- Job: carry one lifting rotor at each end of a manned multicopter, across the front of its lower frame.
- Datum: the middle of the beam; x runs across, positive to the pilot's left.
- Below: two lengthwise rails, 30 mm wide, at x = ±450, welded on.
- Above: 30 mm square uprights at ±450, and round motor plates, 68 mm across, at ±925.
- Bracing rods meet the front face at ±955 and the rear face at ±925, each held by an M4 screw from the opposite face.
- Three 5.5 mm motor leads per side go in from behind, inboard of the motor plate, and come out behind, inboard of the rail. Each hole is lined with a push-in rubber grommet, made for a 20 mm hole in a 2 mm wall.
- Push-in cable ties for 4.8 mm holes: underneath at x = 90, 230 and 370, and at the middle of the rear face.
- Load: 186 N upward at each motor, and 8.3 N m of motor torque.
- Outdoor use. Two a year.

Both ends lift, so the whole length between the rails sees the same moment: 186 N × 475 mm = 88 N m. I use 6061-T6 tube, 40 high, 30 wide and 2 mm thick, which welds to the rails and carries the leads inside. At a tie hole in the lower wall the section modulus is about 2,600 mm³, so the stress is 34 MPa.

The big holes go where the bending stress is low. The 20 mm lead holes, at x = ±850 and ±405, sit at mid-height in the rear wall, near the neutral axis.

Each rod screw has an 8.2 mm hole in the rod's face and a 4.5 mm hole opposite. A sleeve can go in through the larger one and stand on the far wall, so that tightening doesn't crush the tube. The beam is 1,950 mm long and ends 20 mm past the outer rod screws. It is sawn and drilled; two a year need nothing more.

CAD program (FreeCAD, mm):

```python
"""Front lower beam."""

import FreeCAD as App
import Part
from FreeCAD import Vector

TUBE_W, TUBE_H, TUBE_R = 30, 40, 2
WALL = 2
BEAM_TIP = 975
SCREW_HOLE = 4.5
TIE_HOLE = 4.8
ROD_SLEEVE_D = 8
SLEEVE_PLAY = 0.2
ROD_TIP_X = 955
DECK_STAGGER = 30  # the forward side rods start on the motor's axis, between its screws
MOTOR_INSET = 50
MOTOR_X = BEAM_TIP - MOTOR_INSET
LEAD_HOLE = 20
LEAD_ENTRY = 75  # from the motor's axis
LOW_EXIT_X = 405
BEAM_TIE_XS = (90, 230, 370)
Y, Z = Vector(0, 1, 0), Vector(0, 0, 1)
SIDES = (1, -1)


def drilling(x, face, d):
    """A hole through the wall at the face."""
    across = abs(face.dot(Vector(0, TUBE_W, TUBE_H)))
    mouth = Vector(x, 0, 0) + face * (across / 2)
    return Part.makeCylinder(d / 2, WALL, mouth, -face)


def motor_lead_holes(side):
    """The leads go in beside the motor, and come out beside on the lower level."""
    return [drilling(side * (MOTOR_X - LEAD_ENTRY), Y, LEAD_HOLE),
            drilling(side * LOW_EXIT_X, Y, LEAD_HOLE)]


def rod_holes(x, face):
    """A sleeve goes in at the face, and stands on the far wall."""
    return [drilling(x, face, ROD_SLEEVE_D + SLEEVE_PLAY),
            drilling(x, -face, SCREW_HOLE)]


length = 2 * BEAM_TIP
tube = Part.makeBox(length, TUBE_W, TUBE_H, Vector(-BEAM_TIP, -TUBE_W / 2, -TUBE_H / 2))
tube = tube.makeFillet(TUBE_R, [e for e in tube.Edges if abs(e.Length - length) < 0.01])
tube = tube.cut(Part.makeBox(length, TUBE_W - 2 * WALL, TUBE_H - 2 * WALL,
                             Vector(-BEAM_TIP, WALL - TUBE_W / 2, WALL - TUBE_H / 2)))

holes = [drilling(0, Y, TIE_HOLE)] + [drilling(x, -Z, TIE_HOLE) for x in BEAM_TIE_XS]
for s in SIDES:
    holes += motor_lead_holes(s)
    holes += rod_holes(s * ROD_TIP_X, -Y)
    holes += rod_holes(s * (ROD_TIP_X - DECK_STAGGER), Y)

result = tube.cut(holes)
Part.show(result)
```
